We need one plain bearing for two places on a grab bucket: the four shell hinges, and both ends of each cylinder eye.

The seat is a 60 mm H7 bore, 40 mm deep in the hinge hub, deeper in the eye. The pin is quenched and tempered steel, ground to 49.92 mm. Beside each seat, at the hub's outer end and at both ends of the eye, is a 4 mm gap to the next steel face. The bearing must take side thrust there and still leave 1 mm free. At the hub's inner end, the frame's steel boss is only 1 mm away. In the hinges, grease arrives through a 4 mm hole in the pin, 19 mm in from the hub's outer face.

Worst load is 113 kN, when the bucket stalls shut and the joint hardly moves; in between it swings up to 76 degrees. Grit and water about, greased daily. It should be replaceable with a press. 480 a year.

Slow swinging under high load, with grease and some dirt, suits phosphor bronze on a quenched and tempered pin. The bush is turned from tube.

A 3 mm flange, 72 mm across, takes the thrust and leaves 1 mm of the gap. In the hinges that needs more room at the hub's inner end. With only 1 mm there, a shell that has slid this 1 mm also brings the hub on its other side against the frame's inner boss, and with any wear of the flange the thrust runs steel on steel. A thicker flange would eat into the free 1 mm, so I ask the frame's designer to face the inner bosses 1 mm further back, for a gap of 2 mm. The flange can then wear by 2 - 1 = 1 mm before steel meets steel, and the bush must be replaced before that. I also ask the shells' designer to set the V-ring on each hub, which seals against that face, 1 mm nearer the boss, or its lip can lift off and let grit in. The sleeve fills the hub's 40 mm, so the whole bush is 43 mm long. Less the groove and the chamfers, 37 mm of bore carries the load: 113,000/(50 × 37) = 61 MPa. That is high for a turning joint, but acceptable at stall.

The outside is 60.09 mm, a press fit. In the H7 seat that is 0.06 to 0.09 mm of interference, and pressing closes the bore by about three quarters of it, so I turn it to 50.08 to end near 50.02, with about 0.10 mm of play on the pin. A ring groove 4 mm wide and 1 mm deep lies 22 mm from the flange's face, right over the pin's grease hole, so grease gets round however the pin stands. A tapered nose starts the bush in its seat.

The model, in CadQuery:

```python
"""Long bush. Z = 0 is the flange's outer face; the hub's outer face lies at Z = 3, and the sleeve points up."""

import cadquery as cq

BUSH_D = 60.09
BUSH_BORE = 50.08
FLANGE_D = 72
FLANGE_T = 3
LONG_BUSH_L = 43
GREASE_AT = 22
GREASE_W = 4
GREASE_D = 52
LEAD = 1  # lead-in chamfer

b, r = BUSH_BORE / 2, BUSH_D / 2

bush = (
    cq.Workplane("XZ")
    .polyline([
        (b, LEAD),
        (b + LEAD, 0),
        (FLANGE_D / 2, 0),
        (FLANGE_D / 2, FLANGE_T),
        (r, FLANGE_T),
        (r, LONG_BUSH_L - 2 * LEAD),
        (r - LEAD / 2, LONG_BUSH_L),
        (b + LEAD, LONG_BUSH_L),
        (b, LONG_BUSH_L - LEAD),
        (b, GREASE_AT + GREASE_W / 2),
        (GREASE_D / 2, GREASE_AT + GREASE_W / 2),
        (GREASE_D / 2, GREASE_AT - GREASE_W / 2),
        (b, GREASE_AT - GREASE_W / 2),
    ])
    .close()
    .revolve(360, (0, 0, 0), (0, 1, 0))
)

result = bush
```
